A robot car's road wheel, 65 mm across and 26 wide, needs the body that holds its rubber tyre and joins it to the drive shaft, 40,000 times a year. With zero at the tyre's middle and outward positive, the shaft's shoulder lies at -18 mm, and from there a 5.4 mm end with flats 3.7 apart runs to -9.9, narrowing by 0.6° a side; bolt heads reach out to -14.6 at radii beyond 19 mm. The tyre's two beads, moulded 47.4 mm across, must be stretched about 2 % and kept from walking off sideways; the wheel takes 25 N across it and 0.23 N m when jammed, is pushed on by hand and is used indoors.

A bead of 47.4 mm stretched by 2 % asks for a seat of 48.4. Flanges 51 mm across and 1.5 thick stand on both sides of it and hold the tyre. That groove needs two slides in the mould; everything else draws along the axis. ABS is stiff and still springs a little at the socket.

The shaft ends 9.9 mm short of the tyre's middle, so a 9 mm boss reaches 5 mm past the rim's back face to its shoulder. The bolt heads lie outside the boss and 1.6 mm behind the barrel. The socket is 8.4 mm deep, its flats 3.62 mm apart at the mouth and drafted like the shaft's: 0.08 mm of squeeze holds the wheel. How firmly depends on moulding scatter and needs a test.

Five spokes near the outer face join boss and barrel. A gusset behind each deepens toward the barrel and stiffens it against the off-centre load. A core of 3 mm at its tip hollows the boss, so that it does not sink.

CAD program (CadQuery, mm):

```python
"""Rim."""

from math import atan2, cos, hypot, pi, radians, sin, sqrt, tan
import cadquery as cq

DRAFT, LEAD_IN = 0.6, 0.3
BASE_DEPTH, COVER_DEPTH = 8.7, 10.1
SHAFT_D, SHAFT_FLATS, SHAFT_SPAN, SHAFT_EDGE = 5.4, 3.7, 37, 0.5
WHEEL_SHOULDER = 1
GRIP = (SHAFT_D + 0.05, SHAFT_FLATS - 0.08)  # the TT wheel socket: it springs on the flats, which draws its round sides in; a hand pushes it on
SHAFT_OUT = (SHAFT_SPAN - BASE_DEPTH - COVER_DEPTH) / 2
TYRE_W = 26
RIM_D, SEAT_R, FLANGE_T, BARREL_R, LIP_R, LIP_ROUND, LEDGE_R = 51, 24.2, 1.5, 22.1, 22.6, 1.1, 20
SPOKES, SPOKE_BACK, SPOKE_ROOT_R, SPOKE_TIP_W, SPOKE_CROTCH, SPOKE_EDGE = 5, 9, 9.8, 5, 4, 0.5
DISH_R, DISH_Z, CAP_D, CAP_Z, HUB_BACK = 8.5, 7.4, 9.5, 9, 5.8
STUDS, STUDS_R, DIMPLE_R, DOT_D = 4, 5.7, 14.5, 1.2
GUSSET_ROOT, GUSSET_EDGE, GUSSET_Z = 2.8, 1.2, -3
BOSS_D, BOSS_OUT, BOSS_CORE = 9, 5, 3


def polar(radius, angle):
    return radius * cos(angle), radius * sin(angle)


def flatted(diameter, flats):
    """A circle with two flats, which face along y."""
    r, y = diameter / 2, flats / 2
    x = sqrt(r**2 - y**2)
    return (
        cq.Workplane()
        .moveTo(-x, -y)
        .lineTo(x, -y)
        .threePointArc((r, 0), (x, y))
        .lineTo(-x, y)
        .threePointArc((-r, 0), (-x, -y))
        .close()
    )


def turned(points):
    """A closed (r, z) outline, revolved about z."""
    return cq.Workplane("XZ").polyline(points).close().revolve()


def drafted_pin(diameter, z_tip, z_root):
    """A drafted core pin or boss, of that diameter at its tip."""
    return turned([(0, z_tip), (diameter / 2, z_tip), (diameter / 2 + abs(z_root - z_tip) * tan(radians(DRAFT)), z_root), (0, z_root)])


def mouth(part):
    """The edges of the bore in a part's lowest face."""
    return part.faces("<Z").val().innerWires()[0].Edges()


def shaft_flats(shoulder_z, length, size=(SHAFT_D, SHAFT_FLATS)):
    """The flatted end of a TT gear motor's shaft, or a socket for it, from its shoulder along +z."""
    section = cq.Sketch().face(flatted(*size).val()).vertices().fillet(SHAFT_EDGE).reset()
    return cq.Workplane(origin=(0, 0, shoulder_z)).placeSketch(section).extrude(length, taper=DRAFT)


def spoke_star():
    tip = BARREL_R + 0.6
    corners = []
    for k in range(SPOKES):
        middle, half = 2 * pi * k / SPOKES, atan2(SPOKE_TIP_W / 2, tip)
        corners += [polar(tip, middle - half), polar(tip, middle + half), polar(SPOKE_ROOT_R, middle + pi / SPOKES)]
    reach = SPOKE_ROOT_R + 1
    return (
        cq.Sketch()
        .polygon(corners + corners[:1])
        .vertices(cq.selectors.BoxSelector((-reach, -reach, -1), (reach, reach, 1)))
        .fillet(SPOKE_CROTCH)
        .reset()
    )


face, rim_r, tip = TYRE_W / 2, RIM_D / 2, -TYRE_W / 2 - BOSS_OUT
hub_z, ledge_z = face - 1, SPOKE_BACK + 1.2


def is_spoke_edge(edge):
    """Whether an edge runs between the crown and the flank of a spoke."""
    box = edge.BoundingBox()
    ends = (edge.startPoint(), edge.endPoint())
    return box.zmin > ledge_z and box.zmax > hub_z - 0.5 and all(hypot(p.x, p.y) > DISH_R + 2 for p in ends)


gusset = (
    cq.Workplane("YZ", origin=(BOSS_D / 2 + 2, 0, 0))
    .polyline([(-GUSSET_ROOT / 2, SPOKE_BACK), (-GUSSET_EDGE / 2, GUSSET_Z), (GUSSET_EDGE / 2, GUSSET_Z), (GUSSET_ROOT / 2, SPOKE_BACK)])
    .close()
    .extrude(BARREL_R)
    .intersect(turned([(DISH_R - 0.5, SPOKE_BACK), (DISH_R - 1.2, HUB_BACK + 0.3), (BARREL_R + 0.8, GUSSET_Z + 0.1), (BARREL_R + 0.8, SPOKE_BACK)]))
)

# Crowned star of spokes, with the dish and its cap
outline = (
    cq.Workplane()
    .polyline([(LIP_R + 0.5, SPOKE_BACK), (DISH_R + 0.4, SPOKE_BACK), (DISH_R - 0.6, HUB_BACK), (0, HUB_BACK), (0, CAP_Z), (CAP_D / 2 - 0.2, CAP_Z),
               (CAP_D / 2, DISH_Z), (DISH_R - 1.6, DISH_Z), (DISH_R, hub_z), (DISH_R + 1, hub_z)])
    .tangentArcPoint((LIP_R + 0.5, hub_z - 1.2), relative=False)
    .close()
)
dish = (
    cq.Sketch()
    .face(outline.val())
    .vertices(cq.selectors.BoxSelector((1, DISH_Z - 0.1, -1), (DISH_R + 0.1, hub_z + 1, 1)))
    .fillet(0.6)
    .reset()
)
star = cq.Workplane(origin=(0, 0, HUB_BACK - 1)).placeSketch(spoke_star()).extrude(face, taper=2 * DRAFT)
rim = (
    cq.Workplane("XZ")
    .placeSketch(dish)
    .revolve()
    .intersect(star)
    .edges()
    .filter(is_spoke_edge)
    .fillet(SPOKE_EDGE)
)

# Barrel with its ledge and the two flanges that hold the tyre
barrel_points = [
    (LIP_R, face), (BARREL_R - 0.2, ledge_z), (LEDGE_R, ledge_z), (LEDGE_R, SPOKE_BACK), (BARREL_R, SPOKE_BACK), (LIP_R, -face), (rim_r, -face),
    (rim_r, FLANGE_T - face), (SEAT_R, FLANGE_T + 0.2 - face), (SEAT_R, face - FLANGE_T - 0.2), (rim_r, face - FLANGE_T), (rim_r, face),
]
barrel = (
    cq.Sketch()
    .polygon(barrel_points + barrel_points[:1])
    .vertices("<Y or >Y")
    .fillet(LIP_ROUND)
    .reset()
)
rim = rim.union(cq.Workplane("XZ").placeSketch(barrel).revolve())
for k in range(SPOKES):
    rim = rim.union(gusset.rotate((0, 0, 0), (0, 0, 1), 360 * k / SPOKES))
studs = cq.Workplane(origin=(0, 0, DISH_Z - 0.5)).polarArray(STUDS_R, 0, 360, STUDS).circle(DOT_D / 2).extrude(1.8)
dimples = cq.Workplane(origin=(0, 0, hub_z - 0.5)).polarArray(DIMPLE_R, 0, 360, SPOKES).circle(DOT_D / 2).extrude(1)
rim = rim.union(studs).cut(dimples)

# Boss, with the socket for a TT gear motor's shaft
boss = turned([(0, tip), (BOSS_D / 2, tip), (BOSS_D / 2 + 0.4, HUB_BACK), (0, HUB_BACK)]).edges("<Z").fillet(0.6)
rim = rim.union(boss).cut(shaft_flats(tip, SHAFT_OUT - WHEEL_SHOULDER + 0.3, GRIP))
rim = rim.newObject(mouth(rim)).chamfer(LEAD_IN)
rim = rim.cut(drafted_pin(BOSS_CORE, DISH_Z - 0.2, tip + 1))

result = rim
```
